When a relay's coil is switched off, leftover magnetism can hold the armature on the core. This part sits on the armature's pole side and keeps the two apart.
- Datum: the core's axis. Up is toward the armature's hinge.
- The core's head is 8.6 mm across and strikes this part at every operation, at least 100,000 times.
- Two 2 mm rivets pass through, 4 mm above the datum and 5 mm to either side. Their tails are rolled over on this part to 3 mm across.
- The yoke's iron starts 11 mm above the datum and must stay uncovered.
- Release: at 1.2 V the coil gives 26.5 ampere-turns, and the spring returns the armature with 1.15 N at the core.
- Pull-in: the same 1.15 N must be overcome with 212 ampere-turns, across 0.63 mm of air plus this part.
- 500,000 a year, indoors, beside a coil at about 110 °C.

Two limits set the thickness: the armature must let go at 1.2 V and still pull in across the added gap. I choose 0.2 mm.

- Release: 26.5 ampere-turns across 0.2 mm give 0.17 T, which on the head's 58 mm² is 0.64 N. The spring's 1.15 N exceeds that and leaves something for leftover magnetism.
- Pull-in: the open gap becomes 0.83 mm. A pull of 1.15 N needs 0.22 T there, or 147 of the 212 ampere-turns.

Phosphor bronze is non-magnetic, and it stands the blows of the core. Foil also gives an even thickness without machining. It is pierced and blanked in one stroke of a compound die.

The shim is 15 mm wide and 11.5 mm long, so it covers the whole head and takes in both rivets. The 2.1 mm holes keep 1.45 mm of metal to the nearest edges, and the rolled tails bear fully on it. It ends 4.5 mm short of the yoke.

CAD program (OpenSCAD, mm):

```openscad
// Residual shim. x runs up, toward the armature's hinge; the core's axis is at x = 28, y = 0.

$fn = 96;

SIDES = [1, -1];

// bronze foil, which leaves the residual gap
SHIM_T = 0.2;
SHIM_W = 15;
SHIM_X0 = 23;
SHIM_X1 = 34.5;
SHIM_R = 2;

RIVET_X = 32;
RIVET_Y = 5;
RIVET_D = 2;
RIVETS = [for (side = SIDES) [RIVET_X, side * RIVET_Y]];
RIVET_HOLE = RIVET_D + 0.1;

// A symmetric face with rounded corners.
module outline() {
    offset(r = SHIM_R)
        offset(delta = -SHIM_R)
            translate([SHIM_X0, -SHIM_W / 2])
                square([SHIM_X1 - SHIM_X0, SHIM_W]);
}

module shim() {
    linear_extrude(height = SHIM_T)
        difference() {
            outline();
            for (p = RIVETS)
                translate(p)
                    circle(d = RIVET_HOLE);
        }
}

shim();
```
